- Two sheet shells, 3 mm thick, form a hood over motors at the rear of a robot's forearm. They meet edge to edge with a 4 mm gap. This piece joins them from inside along that seam.
- Datum: the rear end of the seam, which is 277 mm long; heights are from its middle.
- Each shell has two 5.5 mm holes, 25 and 235 mm from the rear: the upper one's at +11 mm, the lower one's at −11.
- M5 × 12 button screws come from outside. Nobody can reach a nut behind.
- The nearest motor is 36 mm inside the shells.
- Each shell comes off alone for service.
- Vibration, oil mist; 60 a year.

Since no nut can be held behind the shells, the threads have to be in the rail. A flat bar with four tapped holes is enough.

Thickness follows from the screw. An M5 × 12 passes 3 mm of sheet and has 9 mm left; a 9.53 mm plate uses all of it, which is 1.8 diameters of thread in soft aluminium, and the tip stays just below the back. That also leaves 27 mm to the nearest motor.

The bar is 245 mm long and 44 wide, so it lies 20 mm behind each shell and closes all but the last 27 mm of the seam at the front against oil mist. It stops 5 mm short of the rear edge. Two screws hold it to each shell: take out the lower pair and the rail stays on the upper shell, ready for refitting.

It is laser-cut from 5052-H32, tapped in a jig and painted.

CAD program (CadQuery, mm):

```python
"""Hood rail. x runs forward, y up, and z inward from the shells' inner face; the rear end of the seam is at x = -795, its middle at y = -5."""

import cadquery as cq

HOOD_REAR = -795
HOOD_SEAM = -5
RAIL_SCREWS, RAIL_T = [(x, HOOD_SEAM + z) for x in (-770, -560) for z in (-11, 11)], 9.53

RAIL = (
    cq.Workplane("XY", origin=(HOOD_REAR + 5, HOOD_SEAM - 22, 0))
    .box(-545 - (HOOD_REAR + 5), 44, RAIL_T, centered=False)
    .edges("|Z")
    .fillet(5)
)

# Threads are plain, at their major diameter.
RAIL_THREADS = 5

result = (
    RAIL.copyWorkplane(cq.Workplane("XY", origin=(0, 0, RAIL_T)))
    .pushPoints(RAIL_SCREWS)
    .hole(RAIL_THREADS)
)
```
